- Holds a gearmotor in line with a robot's shoulder axis, on the inner face of a 10 mm aluminium plate. That face is the datum.
- The plate has a 40 mm bore on the axis. A planetary ring gear fills it from 1 mm in.
- Four M4 screws come through the plate from outside, on a 38 x 32 mm rectangle, and reach 8 mm past its inner face. They also clamp the arm's bearing housing to the plate's outer face, and the arm tilts that housing with up to about 13 N m.
- Motor: 26 mm across, 12 mm pilot, four M2.5 threads 5.5 mm deep on a 22 mm circle. Its 22 mm shaft must end 8 mm inside the plate.
- The sun gear's 11.5 mm hub turns on that shaft. Its set screw, 8.5 mm inboard of the datum, must be reachable with the motor fitted.
- Torque: 4.7 N m at most.
- Two a year.

Sun and ring mesh properly only if motor and plate share one axis. The mount therefore has a 39.96 mm spigot, 1 mm long, for the plate's bore and a 12 mm bore for the motor's pilot, both milled in one set-up from 6061-T6.

The shaft's length puts the motor's face 14 mm inboard. A 6 mm flange, 48 x 42 mm, takes the M4 threads. From there a 30 mm neck runs back to the motor. The neck leaves room for a 3.4 mm key hole to the sun's set screw, which would otherwise run into the flange.

The M2.5 x 16 screws grip 12 mm of metal and enter the motor by 4 mm. Their heads sit in 5 mm counterbores, 0.5 mm below the face, clear of the gears. At 4.7 N m each screw's share is 4.7 / 0.011 / 4 = 107 N, which the clamped joint carries by friction.

The M4 threads hold the arm's housing too. It tilts about its lower edge, 37 mm below the upper two screws, which adds 13 / 0.037 / 2 = 176 N to each. Six millimetres of M4 thread in 6061-T6 hold over 5 kN.

CAD program (CadQuery, mm):

```python
"""Motor mount.

z runs outward along the shoulder's axis from the middle of the robot. The plate's inner face, the datum, is z = 140.
"""

import math
import cadquery as cq

CLEAR = {2.5: 2.9, 3: 3.4, 4: 4.5, 5: 5.5, 6: 6.6}
LEAD_IN = 0.4
SIDE_T = 10
BEAM_HALF = 150
MOTOR_PILOT = 12
MOTOR_PCD = 22
MOTOR_SCREW_GRIP = 12
MOUNT_FACE, MOUNT_NECK_D, MOUNT_FLANGE_T = 126, 30, 6
FLANGE = (48, 42)
FLANGE_HOLES = (38, 32)
FLANGE_R = 4
RING_D = 40
SPIGOT_L = 1
SUN_SCREW_Z = 131.5
SUN_SCREW_ANGLE = 45
BEAM_IN = BEAM_HALF - SIDE_T


def polar(r, degrees):
    return r * math.cos(math.radians(degrees)), r * math.sin(math.radians(degrees))


SPIGOT_R = RING_D / 2 - 0.02
MOUNT_END = BEAM_IN + SPIGOT_L
MOUNT_SCREWS = [polar(MOTOR_PCD / 2, a) for a in (0, 90, 180, 270)]
MOUNT_SINK_D = 5

flange = (
    cq.Workplane("XY", origin=(0, 0, BEAM_IN - MOUNT_FLANGE_T))
    .box(*FLANGE, MOUNT_FLANGE_T, centered=(True, True, False))
    .edges("|Z")
    .fillet(FLANGE_R)
)
neck = cq.Workplane("XY", origin=(0, 0, MOUNT_FACE)).circle(MOUNT_NECK_D / 2).extrude(BEAM_IN - MOUNT_FACE)
spigot = (
    cq.Workplane("XY", origin=(0, 0, BEAM_IN))
    .circle(SPIGOT_R)
    .extrude(SPIGOT_L)
    .faces(">Z")
    .edges()
    .chamfer(LEAD_IN)
)

# for the sun's set screw
key_hole = (
    cq.Workplane(
        cq.Plane(
            origin=(*polar(MOUNT_NECK_D / 2, SUN_SCREW_ANGLE), SUN_SCREW_Z),
            normal=(*polar(-1, SUN_SCREW_ANGLE), 0),
        )
    )
    .circle(CLEAR[3] / 2)
    .extrude((MOUNT_NECK_D - MOTOR_PILOT) / 2 + 1)
)

mount = flange.union(neck).union(spigot)
mount = (
    mount.faces(">Z")
    .workplane(origin=(0, 0, MOUNT_END))
    .hole(MOTOR_PILOT)
    .faces("<Z")
    .edges(cq.selectors.RadiusNthSelector(0))
    .chamfer(LEAD_IN)
)
mount = (
    mount.faces(">Z")
    .workplane(origin=(0, 0, MOUNT_END))
    .pushPoints(MOUNT_SCREWS)
    .cboreHole(CLEAR[2.5], MOUNT_SINK_D, MOUNT_END - MOUNT_FACE - MOTOR_SCREW_GRIP)
)
mount = (
    mount.faces(">Z")
    .workplane(origin=(0, 0, MOUNT_END))
    .rarray(*FLANGE_HOLES, 2, 2)
    .hole(4)
)

result = mount.cut(key_hole)
```
